- Lower of two sprung arms of hand tweezers for silicon wafers. It slides under a wafer lying on a bench, stops its rim and carries it.
- Datum: the tail's end, and the plane where the tail lies on the other arm's tail. That lap is 10 mm wide and 17 mm long, and permanent.
- At rest the wafer's seat is 8 mm from that plane at 126 mm from the tail's end, leaning outward 2° towards the front. The front edge is at 131 mm.
- The other jaw presses at 126 mm. Its rear face stands at 122.7 mm and must pass freely.
- Wafers: 100 to 150 mm across, 0.525 to 0.675 mm thick, touched at most 10 mm in from the rim.
- Fingers press 62 mm from the tail's end. Up to 7 N moves the seat 5 mm inward; a firm squeeze is 30 N, with 7 N on the seat.
- Water, solvents, dilute nitric acid; briefly 200 °C.
- 20,000 a year.

The seat has to pass under a rim whose middle is only 0.26 mm above the bench. I make it a 0.6 mm blade, bevelled at 12° on its outer face to an edge of 0.1 mm.

Behind it a 2.6 mm step stops the wafer 9 mm in. A 10 mm window through the step drains it and leaves two 2.3 mm bridges, so the round rim centres itself on two points. With 7 N at the very edge they see 7 × 9.4 / 0.276 = 240 MPa.

The arm is its own spring. It is 1.5 mm thick at the grooved grip and 0.75 mm in the leaf behind, which gives 5 mm of travel for 5 to 6 N.

Quarter-hard 304 stands the liquids and the heat bare. The arm is blanked from strip, ground thin in the flat, then pressed to shape. Pressing also coins the leaf, which needs more than the strip's 515 MPa yield at 30 N. The flat tail suits spot welding.

The model, in build123d:

```python
"""Paddle arm.

x runs from the tip to the tail, y across, and z outward from the neck's inner face, which is downward in use.
The brief's datum, the tail's end on the lap plane, is at x = ARM_L, z = -BELLY; that plane is tilted by SPREAD.
"""

from math import cos, radians, tan
from build123d import *

LENGTH = 131
HEAD_W, HEAD_L = 14.6, 18.5
TAIL_W, TAIL_T = 10, 1.5
OPENING = 10
HEAD_T, THICK, THIN = 0.6, 1.5, TAIL_T / 2  # head; grip; leaf and tail
SPREAD = 2  # degrees by which each neck stands off the welded face
SLOPE = tan(radians(SPREAD))
BEND_R, EDGE_R = HEAD_T, 0.3
STEP_X, STEP = 9.1, 2.6
WINDOW_X, WINDOW_L, WINDOW_W, WINDOW_R = 9.2, 1.5, 10, 0.4
NOSE_R = 36
BEVEL_ANGLE, LAND = 12, 0.1  # the lead-in's edge, polished round, passes under the middle of a lying wafer's rim
TOOTH_X = 5.2
WALL_X = 7.9
DROP = 3.4  # inward crank of the other arm's head; shut, that head stands lower than the next wafer at the cassette pitch of 4.76
TOE_IN = 1.5  # degrees by which the other arm's head dips towards its tip, so that it lies flat when the necks flex
TOE_DROP = DROP + (WALL_X - TOOTH_X) * tan(radians(TOE_IN))
PADDLE_HEAD = (0, STEP_X, STEP, 0)
BELLY = (OPENING + TOE_DROP - STEP) / 2 - (LENGTH - TOOTH_X) * SLOPE
ARM_L = LENGTH / cos(radians(SPREAD)) + (BELLY + STEP) * SLOPE
SHOULDER_X, END_L = 14.4, 2.7
OUTLINE = [
    (HEAD_L, 1.3, 7.5),  # shoulder into neck
    (40, 2.2, 250),  # neck
    (67, 4.7, 150),  # grip
    (98, 4.3, 400),  # waist
    (122, TAIL_W / 2, 100),
    (ARM_L - END_L, TAIL_W / 2, 3.5),  # round tail
    (ARM_L, TAIL_W / 2 - END_L, 5.5),
]
GRIP_FROM, KNEE_X, GRIP_TO, LEAF_X, ROOT_X = 34, 70, 89, 101, 112
WALLS = [(SHOULDER_X, HEAD_T), (GRIP_FROM, THICK), (KNEE_X, THICK), (GRIP_TO, THICK), (LEAF_X, THIN), (ROOT_X, THIN), (ARM_L, THIN)]
BOW_R = 60
GROOVES, GROOVE_X, GROOVE_PITCH, GROOVE_W = 35, 52.5, 1, 0.6
GROOVE_DEPTH = 0.2


def bow(x):
    """Height of the inner face: level to the knee, falling to the root, and rising along the tail."""
    if x >= ROOT_X:
        return (x - ARM_L) * SLOPE - BELLY
    return bow(ROOT_X) * max(x - KNEE_X, 0) / (ROOT_X - KNEE_X)


def section(tip, wall, crank, toe_in):
    """An arm along its middle. The head is cranked at wall (outward if positive) and runs on to tip."""
    inner_x, outer_x = (wall, wall + HEAD_T) if crank > 0 else (wall + HEAD_T, wall)
    bends = [BEND_R, BEND_R + HEAD_T] if crank > 0 else [BEND_R + HEAD_T, BEND_R]
    dip = tan(radians(toe_in))
    sole = [(x, crank + (x - wall) * dip) for x in (tip, inner_x)]
    back = [(x, crank + (x - wall) * dip + HEAD_T) for x in (tip, outer_x)]
    with BuildSketch(Plane.XZ) as side:
        with BuildLine():
            inner = FilletPolyline(*sole, (inner_x, 0), *[(x, bow(x)) for x in (KNEE_X, ROOT_X, ARM_L)], radius=bends + [BOW_R] * 2)
            outer = FilletPolyline(*back, (outer_x, HEAD_T), *[(x, bow(x) + t) for x, t in WALLS], radius=bends[::-1] + [BOW_R] * 6)
            Line(inner @ 0, outer @ 0)
            Line(inner @ 1, outer @ 1)
        make_face()
    return side.sketch


def outline():
    """Plan of an arm, from the convex nose to the round tail."""
    with BuildSketch() as plan:
        with BuildLine():
            corner = (NOSE_R - (NOSE_R**2 - HEAD_W**2 / 4) ** 0.5, HEAD_W / 2)
            RadiusArc((0, 0), corner, NOSE_R)
            Line(corner, (SHOULDER_X, HEAD_W / 2))
            FilletPolyline((SHOULDER_X, HEAD_W / 2), *[(x, y) for x, y, r in OUTLINE], (ARM_L, 0), radius=[r for x, y, r in OUTLINE])
            mirror(about=Plane.XZ)
        make_face()
    return plan.sketch


def grooves():
    """The vees that are coined across the outer face of the grip."""
    places = [GROOVE_X + i * GROOVE_PITCH for i in range(GROOVES)]
    with BuildSketch(Plane.XZ) as vees:
        with Locations([(x, bow(x) + THICK) for x in places]):
            Polygon((0, -GROOVE_DEPTH), (GROOVE_W, GROOVE_DEPTH), (-GROOVE_W, GROOVE_DEPTH), align=None)
    return vees.sketch


def plain_arm(head):
    """What both arms share: the grooved handle with its rounded outer edges, and a cranked head."""
    with BuildPart() as arm:
        extrude(outline(), HEAD_W, both=True)
        extrude(section(*head), HEAD_W, both=True, mode=Mode.INTERSECT)
        outer = arm.faces().filter_by(lambda face: face.normal_at().Z > 0.9)
        fillet((outer.edges() - outer.edges().filter_by(Axis.Y)).filter_by_position(Axis.X, STEP_X, ARM_L), EDGE_R)
        extrude(grooves(), HEAD_W, both=True, mode=Mode.SUBTRACT)
    return arm.part


with BuildPart() as arm:
    add(plain_arm(PADDLE_HEAD))
    with BuildSketch(), Locations((WINDOW_X, 0)):
        RectangleRounded(WINDOW_L, WINDOW_W, WINDOW_R)
    extrude(amount=STEP + HEAD_T, mode=Mode.SUBTRACT)
    with BuildSketch(Plane.XZ), Locations((0, STEP + LAND)):  # lead-in bevel on the outer face
        Polygon((0, 0), (HEAD_T / tan(radians(BEVEL_ANGLE)), HEAD_T), (-HEAD_T, HEAD_T), (-HEAD_T, 0), align=None)
    revolve(axis=Axis((NOSE_R, 0, 0), (0, 0, 1)), mode=Mode.SUBTRACT)

result = arm.part
```
